A stirring head hangs from a 17 mm spindle, which this piece carries in two bearings of 35 x 10 mm at an arm's 4 mm floor with a 42 mm bore. Heights count from the floor's underside: the bearings lie at 0 to 10 and 31 to 41 mm, a wheel's hub begins at 41.5 mm, a pinion's teeth come within 23 mm of the axis at 14 mm, and a fixed gear with a 35 mm pilot, 6 mm long, is bolted on from −6 mm downward by four M5 screws on a 29 mm radius that come through the floor. Round the lower end turns a cup of 98 mm bore whose grease must be sealed in by a 93 x 2.5 mm O-ring, an M8 x 1 switch looks into it 40 mm from the axis, a jam at the middle of a blade loads the bearings with up to 4.4 kN above and 4.8 kN below, and 300 are needed yearly.

The pinion limits the barrel: with its teeth 23 mm from the axis, a 41.97 mm outside leaves 2 mm of air. Round the 35 mm bearings that makes a wall of 3.5 mm. Aluminium 6061-T6 is enough here, as the piece doesn't turn and the steel rings spread the load.

It is turned from a sawn blank. Two seats of 34.99 mm hold the outer rings against a 29 mm shoulder between them. The lower seat runs on to the end face, so the fixed gear's pilot centres in it and holds the bearing up.

The flange, 97.4 mm wide and 6 mm thick, runs inside the cup with 0.3 mm of gap. Its groove of 93.6 mm squeezes the O-ring to 2.2 mm, by 12%. Four 5.5 mm holes let the same screws clamp floor, flange and gear together. The M8 x 1 thread takes the switch.

CAD program (CadQuery, mm):

```python
"""Spindle housing."""

import cadquery as cq

CLEAR = {3: 3.4, 4: 4.5, 5: 5.5, 6: 6.6, 8: 9}  # clearance holes
SEAT_PRESS = 0.01
SLIP = 0.03
HEAD_D = 102
HEAD_WALL = 2
HOUSING_D, HOUSING_H, HOUSING_FLANGE, HOUSING_SCREW_R, PARK_SWITCH_R = 42, 41, 6, 29, 40
PARK_SWITCH_WAY = 270
BEARING_6003 = (17, 35, 10, 22.8)

FLANGE_D = HEAD_D - 2 * HEAD_WALL - 0.6
RING_GROOVE = (HEAD_D - 2 * HEAD_WALL - 4.4, -4.9, -1.7)  # for an O-ring 93 x 2.5
SEAT_6003 = BEARING_6003[1] - SEAT_PRESS
SPACER_BORE = 29

ring_groove = (
    cq.Workplane("XY", origin=(0, 0, RING_GROOVE[1]))
    .circle(HEAD_D / 2)
    .circle(RING_GROOVE[0] / 2)
    .extrude(RING_GROOVE[2] - RING_GROOVE[1])
)

housing = (
    cq.Workplane("XY", origin=(0, 0, -HOUSING_FLANGE))
    .circle(FLANGE_D / 2)
    .extrude(HOUSING_FLANGE)
    .edges("%CIRCLE")
    .chamfer(0.3)
    .cut(ring_groove)
    .faces(">Z")
    .workplane()
    .circle((HOUSING_D - SLIP) / 2)
    .extrude(HOUSING_H)
    .faces(">Z")
    .edges()
    .chamfer(0.8)
)

# spacer bore with a bearing seat at each end
housing = (
    housing.faces(">Z")
    .workplane()
    .hole(SPACER_BORE)
    .faces(">Z")
    .workplane()
    .hole(SEAT_6003, BEARING_6003[2])
    .faces("<Z")
    .workplane()
    .hole(SEAT_6003, HOUSING_FLANGE + BEARING_6003[2])
    .faces("<Z or >Z")
    .edges(cq.selectors.RadiusNthSelector(0))
    .chamfer(0.5)
)

housing = (
    housing.copyWorkplane(cq.Workplane("XY"))
    .polarArray(HOUSING_SCREW_R, 45, 360, 4)
    .hole(CLEAR[5], HOUSING_FLANGE)
    .polarArray(PARK_SWITCH_R, PARK_SWITCH_WAY, 360, 1)
    .hole(8, HOUSING_FLANGE)  # M8 x 1
)

result = housing
```
